- The right half of the streamlined cover round a helicopter's mast tube. It also catches air ahead and leads it to a gearbox fan inside.
- Datum: ground level on the mast's axis; y runs aft, sizes in mm.
- It meets the other half on the centre line, and rests on a body whose roof is about 1,430 high on the centre line and falls to about 1,414 under the cover's sides.
- Inside: a tube of 80, a collar of 106 just above 1,774, and a fan frame 156 wide from y = 82 to 238, 1,480 to 1,518 high.
- M5 fixing points, touching its inner face: at height 1,457, y = -20 and 270, about 128 and 120 from the middle; at height 1,751, y = -22 and 70, about 63 and 61 from it.
- Wind of 40 m/s, sun, rain, -20 to +40 °C.
- 12 a year.

At 12 a year, a large curved cover is cheapest as formed sheet over a simple tool. ASA stands sun and frost. The wall is 2 mm; whether it is stiff enough between four screws at 40 m/s is to be tested.

Two egg-shaped bodies merge in it. One stands round the mast tube and tapers from the roof up to 1,780 mm. The other lies across it as an air duct, open in front at y = -220 and narrowing to y = 590, where a hole about 50 mm high stays open and lets some of the air out behind. Its mouth is about 140 mm high, so the fan gets air from ahead.

A half cut exactly at its widest line would have walls parallel to the pull, and would stick on the tool. So the widest lines lie 8 mm and 22 mm beyond the centre line. Every wall then leans the right way at the edge.

The router trims the edges. The foot follows the roof about 2 mm above it, and comes down to 1,415 at the sides. Cut at 1,424 there, it would leave a slit of about 10 mm, and let rain and air through. The router leaves 5 mm more on the foot, which is then scribed to the roof at the first fitting, and so closes the last 2 mm. The edge stays 0.5 mm short of the centre line, which leaves 1 mm between the halves. The four 5.5 mm screw holes are drilled in a jig.

The part in CadQuery (millimetres):

```python
"""Right fairing."""

import math
import cadquery as cq

SEAM = 2
TAB_REACH = 22
PYLON = [(1380, -150, 500, 166), (1520, -135, 380, 130), (1660, -105, 245, 92), (1800, -66, 112, 58)]
INTAKE = [(-260, 1494, 1636, 147), (-40, 1482, 1634, 144), (180, 1456, 1600, 128), (400, 1420, 1544, 94), (620, 1404, 1472, 36)]
DRAFTS = (8, 22)  # the widest lines of pylon and intake lie so far past the seam, for draft
FAIRING_TOP, FAIRING_FRONT, FAIRING_END, FAIRING_WALL = 1780, -220, 590, 2
# The foot's y and z: it follows the roof under the wall, about 2 mm above it
FAIRING_FOOT = [(FAIRING_FRONT, 1432), (-148, 1432), (-120, 1428), (-60, 1425), (20, 1419), (60, 1416), (100, 1415), (130, 1415), (180, 1417), (260, 1422), (350, 1427), (430, 1430), (FAIRING_END, 1427)]
RIBS = {"lower": (1480, (-20, 270)), "upper": (1774, (-22, 70))}


def sin(degrees):
    return math.sin(math.radians(degrees))


def cos(degrees):
    return math.cos(math.radians(degrees))


def drill(body, places, d, depth, above=3):
    """Holes that go down from each place, a point and its outward normal."""
    for point, normal in places:
        body = body.cut(cq.Solid.makeCylinder(d / 2, depth + above, point - normal * depth, normal))
    return body


def oval(plane, u0, u1, half, widest, wall_front=0, wall_back=0, wall_side=0):
    """An egg from u0 to u1 along the plane's x, widest at that share of its length."""
    mid, spots = u0 + widest * (u1 - u0), []
    for c, s in ((cos(22.5 * k), sin(22.5 * k)) for k in range(16)):
        long, wall = (u1 - mid, wall_back) if c > 0 else (mid - u0, wall_front)
        out = cq.Vector(c / long, s / half, 0).normalized()
        spots.append(cq.Vector(mid + long * c, half * s, 0) - out * (wall * out.x ** 2 + wall_side * out.y ** 2))
    edge = cq.Edge.makeSpline([plane.toWorldCoords(p) for p in spots], periodic=True, parameters=list(range(17)))
    return cq.Wire.assembleEdges([edge])


def fairing(wall=0):
    """The left side of the pylon round the standpipe, and of the air intake that runs through it."""
    pylon = cq.Solid.makeLoft([
        oval(cq.Plane((-DRAFTS[0], 0, z), (0, -1, 0), (0, 0, 1)), -back, -front, half + DRAFTS[0], 0.62, wall * 1.4, wall, wall * 1.05)
        for z, front, back, half in PYLON
    ])
    intake = cq.Solid.makeLoft([
        oval(cq.Plane((-DRAFTS[1], y, 0), (0, 0, -1), (0, 1, 0)), -roof, -floor, half + DRAFTS[1], 0.7, wall * 1.03, wall, wall * 1.02)
        for y, floor, roof, half in INTAKE
    ])
    return pylon.fuse(intake).clean()


def hit(body, y, z):
    """The point where a ray along x from inside leaves the body, and the outward normal there."""
    ray = cq.Edge.makeLine(cq.Vector(0, y, z), cq.Vector(300, y, z))
    end = max(ray.intersect(body).Vertices(), key=lambda v: v.X)
    face = min(body.Faces(), key=lambda f: f.distance(end))
    point = end.Center()
    normal = face.normalAt(point)
    return point, normal if normal.x > 0 else normal * -1


def fairing_screws(inside):
    seats = [hit(inside, y, z - 1 - TAB_REACH) for z, ys in RIBS.values() for y in ys]
    return [(point + normal * FAIRING_WALL, normal) for point, normal in seats]


def make_left_fairing():
    inside = fairing(FAIRING_WALL)
    half = (
        cq.Workplane("YZ", origin=(SEAM / 4, 0, 0))
        .polyline(FAIRING_FOOT + [(FAIRING_END, FAIRING_TOP), (FAIRING_FRONT, FAIRING_TOP)])
        .close()
        .extrude(300)
        .intersect(cq.Workplane(obj=fairing()))
        .cut(cq.Workplane(obj=inside))
    )
    return drill(half, fairing_screws(inside), 5.5, 8)


result = make_left_fairing().mirror("YZ")
```
